- Backs the end of a cross brace in a drone's landing gear, where a bolt passes through the brace.
- The brace is an aluminium tube, 25 outside and 21 inside. It ends inside a steel stub tube of the gear's side frame.
- An M5 bolt crosses both tubes, 20 mm from the brace's end, with a lock nut on the far side. Its clamp force reaches about 5 kN.
- The tubes must not be squeezed out of round, and the bolt must not work loose under landing shocks.
- Nothing may stand out of the brace's end.
- Outdoors. 400 a year.

A 2 mm tube wall can't resist 5 kN across its diameter, so the bolt needs something solid to clamp on. A round plug turned from 6061-T6 bar does it, in the same alloy family as the brace, so that rain causes no corrosion between them.

At 20.8 mm it leaves 0.2 in the 21 mm bore, room for a film of glue that keeps it in place until the bolt is in. Chamfers of 0.5 mm on both ends help it in and don't scrape off the glue.

It is 40 long with the bolt hole in its middle. One end then lies flush with the tube's end, and the wall is backed for 20 mm to each side of the bolt. The 5.5 mm hole gives the M5 bolt clearance through plug and tubes.

CAD program (build123d, mm):

```python
"""Brace plug."""

from build123d import *

CLEAR = {3: 3.4, 4: 4.5, 5: 5.5, 6: 6.6, 8: 8.5}  # clearance holes
LEAD = 0.5  # lead-in chamfer
BRACE_D = 25
STUB_BOLT = 46
CROSS_BRACE_START = 26
BRACE_PLUG_D = 20.8
BRACE_PLUG_L = 2 * (STUB_BOLT - CROSS_BRACE_START)


def rods(plane, points, d, length):
    """Cylinders that stand on a plane: the cutters for a pattern of holes."""
    with BuildPart() as cutters:
        with BuildSketch(plane):
            with Locations(*points):
                Circle(d / 2)
        extrude(amount=length)
    return cutters.part


def drill(plane, points, d, length):
    add(rods(plane, points, d, length), mode=Mode.SUBTRACT)


def spun(profile, axis=Axis.Z):
    """The turned body of a profile of (diameter, length) corners."""
    with BuildPart() as body:
        with BuildSketch(Plane.XZ):
            Polygon(*[(d / 2, at) if axis == Axis.Z else (at, d / 2) for d, at in profile], align=None)
        revolve(axis=axis)
    return body.part


half = BRACE_PLUG_L / 2
with BuildPart() as plug:
    add(spun([(0, -half), (BRACE_PLUG_D - 2 * LEAD, -half), (BRACE_PLUG_D, LEAD - half), (BRACE_PLUG_D, half - LEAD), (BRACE_PLUG_D - 2 * LEAD, half), (0, half)], Axis.X))
    drill(Plane.XY.offset(-BRACE_D), [(0, 0)], CLEAR[5], 2 * BRACE_D)

result = plug.part
```
